Fourteen cables and air tubes, 2 to 6 mm thick, pass from a hollow column into a hollow beam through a milled aluminium window. Protect them from its edges.

The window is 31 wide and 50 high with 6 mm corners, in a wall 8 mm thick. The grommet goes in from the beam's side before the beam is fitted. Measured from the window's centre, the beam's chamber leaves ±19.5 mm in width and ±44 in height around it; in the column 18 mm are free behind the wall. All the lines come up the column from below, and most turn upward again soon after they enter the beam. They don't slide in service, but they are pulled through by hand during assembly. No tools or glue, please. We need 300 a year, for indoor use.

No trade grommet suits a 31 x 50 mm window in an 8 mm wall, and 300 a year don't justify a mould, so it is sintered in PA12, which is tough and bends enough to snap.

A sleeve with a 1.2 mm wall lines the window, 0.3 mm clear all round, and leaves an opening of 28 x 47 mm for the bundle. On the beam's side a flange 1.5 mm thick reaches 2 mm over the edge and stops the grommet from going through; at 35 mm wide it fits the chamber. The inner edge of its mouth is rounded to 1.2 mm, because most lines turn upward there. The sleeve's other end, in the column, can't stay square inside either: all fourteen lines turn over its lower edge and drag across it when they are pulled through. This inner edge is rounded to 0.6 mm all round, which leaves half of the 1.2 mm wall.

Two barbs, each 8 mm wide, sit on the top and bottom edges. They stand 0.6 mm beyond the window and catch behind the wall with 0.3 mm of play. Their sloping noses let a thumb push the grommet in.

The part in FreeCAD (millimetres):

```python
"""Column grommet."""

import FreeCAD as App
import Part
from FreeCAD import Vector

COLUMN_INNER = 8
COLUMN_WINDOW = (31, 50, 6)


def outline(*points, x=0):
    """A polygon through points, parallel to the YZ plane at x."""
    corners = [Vector(x, y, z) for y, z in points]
    return Part.Face(Part.makePolygon(corners + corners[:1]))


def window_block(grow, z, height):
    """A block with the window's outline, offset by grow, from z up."""
    width, length, radius = window
    width, length, radius = width + 2 * grow, length + 2 * grow, radius + grow
    block = Part.makeBox(width, length, height, Vector(-width / 2, -length / 2, z))
    upright = [e for e in block.Edges if abs(e.tangentAt(e.FirstParameter).z) > 0.9]
    return block.makeFillet(radius, upright)


def bore_edges(shape, z):
    """The edges around the bore at height z."""
    x_max = window[0] / 2 - 1.5 + 0.01
    y_max = window[1] / 2 - 1.5 + 0.01
    return [
        e for e in shape.Edges
        if all(abs(v.Z - z) < 0.01 and abs(v.X) < x_max and abs(v.Y) < y_max for v in e.Vertexes)
    ]


window = COLUMN_WINDOW
wall = COLUMN_INNER
nose = 2

grommet = window_block(2, -1.5, 1.5).fuse(window_block(-0.3, 0, wall + nose))
grommet = grommet.cut(window_block(-1.5, -2 * wall, 4 * wall)).removeSplitter()
grommet = grommet.makeFillet(1.2, bore_edges(grommet, -1.5))
grommet = grommet.makeFillet(0.6, bore_edges(grommet, wall + nose))  # the lines are pulled over this end

edge = window[1] / 2
barb = outline((edge - 0.4, wall + 0.3), (edge + 0.6, wall + 0.3), (edge - 0.4, wall + nose), x=-4)
barb = barb.extrude(Vector(8, 0, 0))
grommet = grommet.fuse([barb, barb.mirror(Vector(0, 0, 0), Vector(0, 1, 0))]).removeSplitter()

result = grommet
Part.show(result)
```
